- Steadies the upper end of a vertical ball screw in a robot's lift. The lower bearing takes all the thrust; here only small side forces arise, at up to 1500 rpm.
- Datum: main axis and the drum's underside; mm.
- Screw axis at (0, 240). Bearing 6206, 62 x 16, with its lower face at z = 764.
- The screw is held 624 mm below that bearing and warms by up to 40 K.
- Pillar behind: flat face at y = 320, 86 mm wide at this height, two M8 screws through it at x = ±30, z = 777.
- Keep clear of a bellows of radius 178 round the main axis, of the ball nut, which rises to z = 759, and of a flange at z = 830.
- Workshop air. One per robot, 12 robots a year.

With the thrust held below, this end must guide the screw but not clamp it: 624 mm of steel grows about 0.3 mm over 40 K. So the bearing floats in a plain through bore of 62.02 mm H7, with no shoulder to stop it.

The bracket is a 26 mm slab of 6061, milled all over. The thickness covers the 16 mm bearing with room to slide, and leaves 9 mm of metal above and below the M8 threads in the rear face. Starting at z = 764, it stays 5 mm above the nut's highest position.

It is 100 mm wide, 7 mm more than the pillar on each side, so the pillar's full 86 mm gives a square seat under the two screws. In front it ends 45 mm past the screw axis, which leaves 14 mm of wall round the bearing and 17 mm to the bellows. The front corners are rounded to 25 mm.

CAD program (FreeCAD, mm):

```python
"""Screw bracket."""

import math
import FreeCAD as App
import Part
from FreeCAD import Vector

UP = Vector(0, 0, 1)
DOWN = Vector(0, 0, -1)
BACK = Vector(0, 1, 0)


def plus_minus(size, middle=0):
    return middle - size, middle + size


# pitch and core of each thread
M = {3: (0.5, 2.5), 4: (0.7, 3.3), 5: (0.8, 4.2), 6: (1, 5),
     8: (1.25, 6.8), 10: (1.5, 8.5), 12: (1.75, 10.2)}
FIT = 0.04  # twice the bearing's play in its bore
C = 0.8  # lead-in chamfer on spigots and bores
PILLAR_IN = 320
SCREW_Y = 240
SCREW_TOP = 764
TOP_BEARING_D = 62
BRACKET_W, BRACKET_T, BRACKET_NOSE = 100, 26, 45
BRACKET_SCREWS = [Vector(x, PILLAR_IN, SCREW_TOP + BRACKET_T / 2) for x in plus_minus(30)]


def holes(shape, places, way, d, depth):
    """Holes into the face that looks toward way."""
    for p in places:
        shape = shape.cut(Part.makeCylinder(d / 2, depth, p, way * -1))
    return shape


def bored(shape, places, way, d, depth):
    """A seat that locates something, with its lead-in."""
    shape = holes(shape, places, way, d, depth)
    for p in places:
        shape = shape.cut(Part.makeCone(d / 2 + C, d / 2, C, p, way * -1))
    return shape


def tapped(shape, places, way, m, depth=None):
    """Blind threads, two diameters deep unless stated, with the tap drill running on below them."""
    pitch, core = M[m]
    depth = depth or 2 * m
    shape = holes(shape, places, way, m, depth)
    return holes(shape, places, way, core, depth + 2.5 * pitch)


def bracket_outline(z):
    w = BRACKET_W / 2
    nose = SCREW_Y - BRACKET_NOSE
    r = 25
    k = r * (1 - math.sqrt(0.5))  # from the corner's sides to the middle of its arc
    edges = [
        Part.LineSegment(Vector(-w, PILLAR_IN, z), Vector(-w, nose + r, z)),
        Part.Arc(Vector(-w, nose + r, z), Vector(-w + k, nose + k, z), Vector(-w + r, nose, z)),
        Part.LineSegment(Vector(-w + r, nose, z), Vector(w - r, nose, z)),
        Part.Arc(Vector(w - r, nose, z), Vector(w - k, nose + k, z), Vector(w, nose + r, z)),
        Part.LineSegment(Vector(w, nose + r, z), Vector(w, PILLAR_IN, z)),
        Part.LineSegment(Vector(w, PILLAR_IN, z), Vector(-w, PILLAR_IN, z)),
    ]
    return Part.Face(Part.Wire([e.toShape() for e in edges]))


part = bracket_outline(SCREW_TOP).extrude(UP * BRACKET_T)
part = bored(part, [Vector(0, SCREW_Y, SCREW_TOP)], DOWN, TOP_BEARING_D + FIT / 2, BRACKET_T)  # the bearing floats, so that the screw can grow
part = tapped(part, BRACKET_SCREWS, BACK, 8)

result = part
Part.show(result)
```
